On a telescopic boom, the free end of a long hydraulic cylinder must be held up, down and sideways while it travels 1,280 mm at 65 mm/s, so that it can't buckle. Its track is two 15 x 15 x 3 mm steel angles, sharp-cornered inside, on the boom's top face, with webs 39 mm apart inside and lips that turn inwards 12 mm above that face and leave a 15 mm gap. The cylinder's mounting foot, 12 mm thick with two holes for M8 screws 26 mm apart across the track, has its underside 48 mm above the boom; side forces reach about 750 N, site dust gets in, and 60 are needed a year.

A shoe that slides in a steel track outdoors should need little grease and not rust to it, so I mill it from acetal. At 60 a year a moulded shoe isn't worth a tool.

Its section is a T upside down with a block on top. The foot is 37.4 wide and runs under the lips, with 0.4 free above and below. The neck is 14.2 wide, with 0.4 on each side of the gap, and does the side guiding; the foot itself keeps 0.8 from the webs, so it can't jam between them.

The shoe is 25 long. The neck then has 355 mm², and 750 N shears it with about 2 MPa. Bending counts for more: the pin across the cylinder's other end keeps it from rolling, so the neck stands out from the block like a bracket, and the lips press on it up to 12 mm below its top. 750 N x 12 mm over 25 x 14.2² / 6 = 840 mm³ gives about 11 MPa, and acetal yields at about 65. Above the lips it widens to 45 for the cylinder's foot. Two M8 threads, 15 deep, take the screws from above.

CAD program (CadQuery, mm):

```python
"""Guide shoe. It holds the cylinder's free end to the boom, up, down and sideways. x runs across the track from its middle, y up from the boom's top face, and z along the track."""

import math
import cadquery as cq

SIDES = (-1, 1)  # right, left
PITCH = {4: 0.7, 5: 0.8, 6: 1, 8: 1.25, 10: 1.5, 12: 1.75, 16: 2, 20: 2.5}
GUIDE = 15
GUIDE_T = 3
GUIDE_HALF = 22.5
SHOE_L = 25
SHOE_H = 48
SHOE_WING = 24
SHOE_PLAY = 0.4
SHOE_SCREW = 13


def blind_thread(d, depth):
    """Tapped hole down along -y from the origin, drilled three pitches deeper than its thread."""
    pitch = PITCH[d]
    core, floor = (d - pitch) / 2, -depth - 3 * pitch
    tip = floor - core / math.tan(math.radians(59))
    return (
        cq.Workplane("XY")
        .polyline([(0, 0), (d / 2, 0), (d / 2, -depth), (core, -depth), (core, floor), (0, tip)])
        .close()
        .revolve(360, (0, 0), (0, 1))
    )


foot, neck, ledge = GUIDE_HALF - GUIDE_T - 2 * SHOE_PLAY, GUIDE_HALF - GUIDE - SHOE_PLAY, GUIDE - GUIDE_T - SHOE_PLAY
half = [(foot, SHOE_PLAY), (foot, ledge), (neck, ledge), (neck, SHOE_WING), (GUIDE_HALF, SHOE_WING), (GUIDE_HALF, SHOE_H)]

shoe = cq.Workplane("XY").polyline(half + [(-x, y) for x, y in reversed(half)]).close().extrude(SHOE_L)
# neck under the wings
shoe = shoe.edges("|Z").filter(lambda e: abs(e.Center().x) < neck + 1 and e.Center().y > ledge + 1).fillet(3)
# outer corners of the foot and the wings
shoe = shoe.edges("|Z").filter(lambda e: abs(e.Center().x) > foot - 1).fillet(1)

for s in SIDES:
    shoe = shoe.cut(blind_thread(8, 15).translate((s * SHOE_SCREW, SHOE_H, SHOE_L / 2)))

result = shoe
```
